- Holds one swinging blade on a drone's rotor. The blade must turn freely on it, so that spin can pull it straight.
- 400,000 a year, fitted by hand from above.
- Datum: top face of the motor's post, 4.6 mm across.
- Blade: plastic hub resting on that face, 4.0 mm high, 7 mm across, bore 3.2 mm.
- Post: M2 x 0.4 thread from 0.5 to 2.5 mm deep, with a 2.2 mm relief above it. The motor's fixed windings begin 2.8 mm below the datum.
- At 8,100 rpm the blade pulls sideways with about 35 N, at half the hub's height.
- The rotor's axis is 5.5 mm away, with a 2 mm shaft standing 1.5 mm above the datum.
- Outdoor use, some damp.

The screw has to be tight while the blade stays loose, so it needs a shoulder. That is 3.0 mm across and 4.15 mm long: it seats on the post and leaves the 4.0 mm hub 0.15 mm of end play.

The pull acts 2.5 mm above the first thread, about 88 N mm. On the 1.5 mm thread core alone that would be some 260 MPa, so the shoulder must stay seated, and the thread is locked with adhesive.

The thread ends 2.5 mm down, flush with the post's inner end and 0.3 mm clear of the windings. The flat head, 5.4 mm across and 0.85 mm thick, covers the bore well. A 1.5 mm hex socket, 1.2 mm deep, runs on into the shoulder, because the head alone is too thin for it.

Such numbers suit cold heading of C10C steel with a rolled thread. Nickel plating keeps off rust.

CAD program (CadQuery, mm):

```python
"""Blade screw."""

import math
import cadquery as cq

BLADE_BOSS = (7, 4)
BLADE_PLAY = 0.15
BLADE_SCREW = dict(head=5.4, head_h=0.85, shoulder=3, thread=2, thread_h=2.5, key=1.5, key_h=1.2)
BLADE_GRIP = BLADE_BOSS[1] + BLADE_PLAY


def blade_screw_profile(thread):
    s = BLADE_SCREW
    top, tip = BLADE_GRIP + s["head_h"], -s["thread_h"]
    return [(0, top), (s["head"] / 2 - 0.3, top), (s["head"] / 2, top - 0.3), (s["head"] / 2, BLADE_GRIP), (s["shoulder"] / 2, BLADE_GRIP),
            (s["shoulder"] / 2, 0), (thread / 2, 0), (thread / 2, tip + 0.2), (thread / 2 - 0.15, tip), (0, tip)]


s = BLADE_SCREW
screw = (
    cq.Workplane("XZ")
    .polyline(blade_screw_profile(s["thread"]))
    .close()
    .revolve(360, (0, 0, 0), (0, 1, 0))
)
key = (
    cq.Workplane("XY", origin=(0, 0, BLADE_GRIP + s["head_h"]))
    .polygon(6, s["key"] / math.cos(math.pi / 6))
    .extrude(-s["key_h"])
)

result = screw.cut(key)
```
